- Joins a gear motor to the plastic housing that carries it in a demonstration arm.
- Datum: the gearhead's front face and its axis.
- Gearhead: 34 mm across, with a 19 mm pilot 2 mm high and four M3 threads, 6 mm deep, on a 26 mm circle at 45, 135, 225 and 315 degrees.
- Housing: a slit seat of 33.97 mm bore, from 7 to 13 mm ahead of the face, with a floor at 13 mm.
- Three radial 3 mm holes pass through the housing's wall 10 mm ahead of the face, at 90, 180 and 270 degrees, for pins 8 mm long. The housing must come off again without pulling them.
- A 12 mm hub turns inside, up to 12 mm ahead of the face.
- Torque: 0.72 N m at most. The motor runs warm.
- Ten a year.

The pilot and the housing's seat must share one axis, so the outside and the 19 mm recess are turned in one chucking from aluminium, which stays firm on a warm motor. The recess is 2.3 mm deep, so the ring seats on the gearhead's face and not on its pilot.

The ring is 13 mm long and reaches the seat's floor, so the screw heads must lie below its front. They sit in 6 mm counterbores, 6 mm ahead of the gearhead. An M3 × 10 screw then has 4 mm of thread.

Three holes reamed 2.98 mm grip the pins. At 0.72 N m each carries 0.72 / 0.017 / 3 = 14 N. The 17 mm bore clears the hub by 2.5 mm and leaves a wall of 8.5 mm. An 8 mm pin can therefore be driven in until it is flush, which frees the housing.

CAD program (build123d, mm):

```python
"""Motor ring."""

from functools import cache
from math import cos, radians, sin
from typing import NamedTuple
from build123d import *

PITCH = {2: 0.4, 2.5: 0.45, 3: 0.5, 4: 0.7, 5: 0.8, 6: 1, 8: 1.25, 16: 1.5}
CLEAR = {2: 2.4, 2.5: 2.9, 3: 3.4, 4: 4.5}
LEAD = 0.3  # lead-in chamfer
PRESS = 0.01


class Muscle(NamedTuple):
    """Sizes along a muscle's axis, from the gearhead's face"""
    cord: float
    pin: float
    stub_d: float
    stub_l: float
    pilot_d: float
    pilot_l: float
    hub_d: float
    hub: tuple
    screw: float
    screw_at: float
    head_at: float
    tip: float
    bearing: tuple

    @property
    def coil_r(self):
        return (self.pin + self.cord) / 2

    @property
    def head(self):
        return self.head_at, self.head_at + HEAD_L

    @property
    def eye_at(self):
        return self.head_at + EYE_AT

    @property
    def journal(self):
        return self.tip - self.bearing[2]


BIG = Muscle(1.5, 2.5, 6, 9, 19, 2, 12, (2.5, 12), 3, 5.8, 38, 45.3, (2, 5, 2.3))
HEAD_L = 4.5
EYE_AT = 2.6
GEAR_D = 34
GEAR_PCD = 26
RING_L, RING_BORE, RING_SEAT, RING_PILOT = 13, 17, 6, 2.3
RING_PIN, RING_PIN_Z, RING_PIN_ANGLES = (3, 8), 10, (90, 180, 270)  # three dowels hold the ring in the housing without play; driven in flush with the ring, they free the housing


def at(origin, z, x=None):
    return Plane(origin=origin, z_dir=z, x_dir=x).location


def polar(r, angle):
    return r * cos(radians(angle)), r * sin(radians(angle))


Z = Vector(0, 0, 1)
UP = (Align.CENTER, Align.CENTER, Align.MIN)


class Bore(NamedTuple):
    """kind: drilled, flat (square floor), reamed, bored, tapped or sunk (90 degree countersink)."""
    kind: str
    at: tuple
    way: Vector
    d: float
    depth: float = 0
    through: bool = False
    into: bool = False  # it ends in another bore
    fine: float = 0  # pitch of a fine thread

    @property
    def pitch(self):
        return self.fine or PITCH[self.d]

    @property
    def core(self):
        return self.d - self.pitch if self.kind == "tapped" else round(self.d - 0.2, 1) if self.kind == "reamed" else self.d

    @property
    def core_depth(self):
        return self.depth + (0 if self.through else 2 * self.pitch if self.kind == "tapped" else 0.6 if self.kind == "reamed" else 0)

    @property
    def lead(self):
        return LEAD if self.kind in ("reamed", "bored") else 0


def drill(bores):
    for b in bores:
        with Locations(at(b.at, b.way)):
            if b.depth:
                Cylinder(b.d / 2, b.depth, align=UP, mode=Mode.SUBTRACT)
            if b.core_depth > b.depth:
                Cylinder(b.core / 2, b.core_depth, align=UP, mode=Mode.SUBTRACT)
            if b.lead:
                Cone(b.d / 2 + b.lead, b.d / 2, b.lead, align=UP, mode=Mode.SUBTRACT)
            if b.kind == "sunk":
                with Locations((0, 0, b.depth)):
                    Cone(b.d / 2, 0.5, b.d / 2 - 0.5, align=UP, mode=Mode.SUBTRACT)


GEAR_SCREWS = [polar(GEAR_PCD / 2, 45 + 90 * k) for k in range(4)]
RING_BORES = [*[Bore("drilled", (*p, RING_L), -Z, CLEAR[3], RING_L, True) for p in GEAR_SCREWS],
              *[Bore("flat", (*p, RING_L), -Z, 6, RING_L - RING_SEAT) for p in GEAR_SCREWS]]
RING_PIN_WAYS = [Vector(*polar(1, angle)) for angle in RING_PIN_ANGLES]
RING_PIN_BORES = [Bore("reamed", out * GEAR_D / 2 + Z * RING_PIN_Z, -out, RING_PIN[0] - 2 * PRESS, (GEAR_D - RING_BORE) / 2 + 0.5, True) for out in RING_PIN_WAYS]


def shaft_end(d, z, toward=1):
    return [(d / 2, z - toward * LEAD), (d / 2 - LEAD, z)][::toward]


def turn(outline, bore=0, mode=Mode.ADD):
    """Revolves an outline about z, closed along the bore."""
    with BuildSketch(Plane.XZ) as half:
        Polygon((bore / 2, outline[0][1]), *outline, (bore / 2, outline[-1][1]), align=None)
    revolve(half.sketch, Axis.Z, mode=mode)


@cache
def make_motor_ring():
    with BuildPart() as ring:
        turn([(GEAR_D / 2, 0), *shaft_end(GEAR_D, RING_L)], RING_BORE)
        Cylinder(BIG.pilot_d / 2, RING_PILOT, align=UP, mode=Mode.SUBTRACT)
        drill(RING_BORES + RING_PIN_BORES)
    return ring.part


result = make_motor_ring()
```
